Each outer corner of a spectacle front needs two small fasteners that are also its ornament: they should glint like cut stones. With four to a frame, we need 80,000 a year.

Each one passes through 4 mm of acetate and a stainless steel foot behind it, 5.2 mm together, by a 1.1 mm hole. The acetate's outer edge comes within 2.0 mm of the hole's axis and is rounded over its last 0.6 mm. The neighbouring fastener is 7.6 mm away.

When the wearer spreads the temples, the foot tries to lift and pulls about 35 N on each fastener. The joint is never opened again. It sees sweat, skin cream and cleaning spray.

Since the joint is permanent, a rivet does it with one piece and no thread. Nickel silver is ductile enough to be cold headed and later riveted, and it takes a pale gold plating against sweat.

The head is a hexagon, 2.4 mm across flats. Its corners reach 1.39 mm from the axis, just inside the 1.4 mm of face left before the rounded edge. It bears on about 4 mm² of acetate, so 35 N presses with 9 MPa. Three facets at 25 degrees meet in a point 1 mm high and catch the light from different sides.

The 1 mm shank slips through the 1.1 mm hole and carries 45 MPa. Behind the foot its end is riveted to a rounded tail, 1.6 mm across and 0.5 mm high. That takes 0.5 x 1.6², or 1.3 mm, of extra shank before riveting.

The part in OpenSCAD (millimetres):

```openscad
// Stud. As riveted; without its tail, the shank is longer by the tail's metal.

$fn = 96;

CURVE_R = 131;
FRONT_T = 4;
STUD_PITCH = 7.6;
HEAD_AF = 2.4;
HEAD_H = 1;
FACET_ANGLE = 25;
SHANK_D = 1;
TAIL_D = 1.6;
TAIL_H = 0.5;
FOOT_T = 1.3;
FOOT_DRAFT = 1;
STUD_SAG = CURVE_R - sqrt(pow(CURVE_R, 2) - pow(STUD_PITCH / 2, 2));
GRIP = FRONT_T - STUD_SAG + FOOT_T - STUD_PITCH / 2 * tan(FOOT_DRAFT);
eps = 0.01;

// A hexagon, cut to a point.
module faceted(across_flats, height, facets, rotation) {
    difference() {
        rotate([0, 0, rotation])
            cylinder(d = across_flats / cos(30), h = height, $fn = 6);
        for (k = [0 : facets - 1])
            rotate([0, 0, k * 360 / facets])
                translate([0, 0, height])
                    rotate([-FACET_ANGLE, 0, 0])
                        translate([-across_flats, -across_flats, 0])
                            cube([2 * across_flats, 2 * across_flats, height]);
    }
}

module rivet_tail() {
    fillet_r = TAIL_H / 2;
    translate([0, 0, -TAIL_H])
        rotate_extrude()
            hull() {
                square([TAIL_D / 2 - fillet_r, TAIL_H]);
                translate([0, fillet_r])
                    square([TAIL_D / 2, TAIL_H - fillet_r]);
                translate([TAIL_D / 2 - fillet_r, fillet_r])
                    circle(r = fillet_r);
            }
}

module shank(length) {
    // runs into the head, and into the tail if there is one
    bottom = length + (tail ? eps : 0);
    translate([0, 0, -bottom])
        cylinder(d = SHANK_D, h = bottom + eps);
}

tail = true;

length = tail ? GRIP : GRIP + TAIL_H * pow(TAIL_D / SHANK_D, 2);

union() {
    faceted(HEAD_AF, HEAD_H, 3, 30);
    shank(length);
    if (tail)
        translate([0, 0, -GRIP])
            rivet_tail();
}
```
